A single-acting air cylinder lifts the load of a balancing arm. This part closes its lower, pressurised end. All positions are from the cylinder's axis.

- Barrel: 200 mm bore, 208 mm outside, standing on the part; the joint must be airtight at 0.49 MPa.
- Four M12 tie rods at 75 mm left and right, 90 mm near and far.
- A safety damper's M12 rod screws in on the axis from inside. It can push or pull with 20 kN.
- A rubber bumper, 104 mm outside diameter, lies on the inner face; air must enter outside it.
- Main air: G3/8 from the near side, 12 mm bore.
- A bleed valve and a pressure-sensing fitting, both G1/8, screw in from below.
- Room: 230 mm square. Dry air, indoors. One per machine, 100 machines a year.

The air pushes on this end with 0.49 x 31,416 = 15.4 kN, and the ties carry it at the corners. A 210 mm square plate with 8 mm chamfers holds all four 13.5 mm holes outside the barrel.

Thickness follows from the main port. A G3/8 thread in the edge of a 26 mm plate leaves 4.7 mm of metal above and below. Its 12 mm way meets a 12 mm riser 71 mm from the axis, outside the bumper. An 11 mm riser would be 1 mm under the bore asked for, with 16% less area; at 12 mm it still clears the bumper by 13 mm. The two 5 mm ways from the G1/8 ports open outside it too.

A 10 mm spigot, 199.85 mm across, centres the barrel. Its groove, 195.2 mm at the root, squeezes a 3 mm O-ring to 2.4 mm. Plate and spigot together give room for 20 mm of M12 thread for the damper without breaking through.

I mill it from 6061-T6 plate: light, quick to cut and safe in dry air. At this volume a casting would still need all these faces machined.

The part in FreeCAD (millimetres):

```python
"""Bottom cap."""

import math
import FreeCAD as App
import Part
from FreeCAD import Vector

PITCH = {4: 0.7, 5: 0.8, 6: 1, 8: 1.25, 10: 1.5, 12: 1.75, 16: 2, 20: 2.5, 24: 3}
CLEAR = {4: 4.5, 5: 5.5, 6: 6.6, 8: 9, 10: 11, 12: 13.5, 16: 17.5, 20: 22}
G38, G18 = 16.66, 9.73  # ISO 228 G3/8 and G1/8
PITCH.update({G38: 1.337, G18: 0.907})
CORE = {4: 3.3, 5: 4.2, 6: 5, 8: 6.8, 10: 8.5, 12: 10.2, 16: 14, 20: 17.5, 24: 21, G38: 15.25, G18: 8.8}
EDGE = 0.5  # bevel on the spigot's rim
AIR_WAY = 12
GAP, PLATE_T = 120, 20  # with HANGER_T, they place the tie rods near and far
BORE = 200
CAP, CAP_CORNER = 210, 8
BOTTOM_CAP_T = 26
BOTTOM_SPIGOT = 10
SPIGOT_D = BORE - 0.15
CAP_GROOVE_D, CAP_GROOVE_W, CAP_GROOVE_Z = BORE - 4.8, 4, 3.5  # O-ring 195 x 3, squeezed 20%
PORT_DEEP, PORT_TAP, PORT_IN, RISER_D = 41, 14, 34, AIR_WAY  # main air, from the near edge; the riser keeps its bore
BLEED_AT, SENSE_AT, BLEED_TAP, BLEED_WAY = (-30, -55), (30, -55), 10, 5
DAMPER_TAP = 20
HANGER_T = 20
TIES = [(i * 75, j * (GAP / 2 + PLATE_T + HANGER_T / 2)) for i in (-1, 1) for j in (-1, 1)]
UP, DOWN = Vector(0, 0, 1), Vector(0, 0, -1)


def hole(at, way, d, depth):
    """The cutter of a hole that starts at a point and runs along way."""
    return Part.makeCylinder(d / 2, depth, at, way)


def pointed(at, way, d, depth):
    """A blind hole that ends in the drill's point."""
    point = Part.makeCone(d / 2, 0, 0.3 * d, at + way * depth, way)
    return [hole(at, way, d, depth), point]


def drill_depth(m, depth):
    return math.ceil(depth + 2 * PITCH[m])


def tapped(at, way, m, depth):
    """A blind thread, and its core hole under it."""
    return [hole(at, way, m, depth), hole(at, way, CORE[m], drill_depth(m, depth))]


def cap_outline():
    a = CAP / 2
    b = a - CAP_CORNER
    points = [(a, -b), (a, b), (b, a), (-b, a), (-a, b), (-a, -b), (-b, -a), (b, -a)]
    return Part.Face(Part.makePolygon([Vector(x, y, 0) for x, y in points + points[:1]]))


def cap_plate(t, spigot):
    """Outside on z = 0, the barrel's spigot on top."""
    plate = cap_outline().extrude(Vector(0, 0, t))
    body = Part.makeCylinder(SPIGOT_D / 2, spigot - EDGE, Vector(0, 0, t))
    rim = Part.makeCone(SPIGOT_D / 2, (SPIGOT_D - 1) / 2, EDGE, Vector(0, 0, t + spigot - EDGE))
    plate = plate.fuse([body, rim]).removeSplitter()
    return plate.cut([hole(Vector(x, y, t), DOWN, CLEAR[12], t) for x, y in TIES])


def cap_port(t, spigot, side):
    """G3/8 in the edge at this side, and its way up into the barrel."""
    at, way = Vector(0, side * CAP / 2, t / 2), Vector(0, -side, 0)
    cutters = tapped(at, way, G38, PORT_TAP) + pointed(at, way, AIR_WAY, PORT_DEEP)
    top = Vector(0, side * (CAP / 2 - PORT_IN), t + spigot)
    cutters.append(hole(top, DOWN, RISER_D, spigot + t / 2 - 1))  # the drill's point runs on into the way
    return cutters


cap = cap_plate(BOTTOM_CAP_T, BOTTOM_SPIGOT)

groove_at = Vector(0, 0, BOTTOM_CAP_T + CAP_GROOVE_Z)
groove = Part.makeCylinder(BORE / 2, CAP_GROOVE_W, groove_at)
groove = groove.cut(Part.makeCylinder(CAP_GROOVE_D / 2, CAP_GROOVE_W, groove_at))
cap = cap.cut(groove)

for cutter in cap_port(BOTTOM_CAP_T, BOTTOM_SPIGOT, -1):
    cap = cap.cut(cutter)

for cutter in tapped(Vector(0, 0, BOTTOM_CAP_T + BOTTOM_SPIGOT), DOWN, 12, DAMPER_TAP):
    cap = cap.cut(cutter)

for x, y in (BLEED_AT, SENSE_AT):
    at = Vector(x, y, 0)
    for cutter in tapped(at, UP, G18, BLEED_TAP):
        cap = cap.cut(cutter)
    cap = cap.cut(hole(at, UP, BLEED_WAY, BOTTOM_CAP_T + BOTTOM_SPIGOT))

result = cap.removeSplitter()
Part.show(result)
```
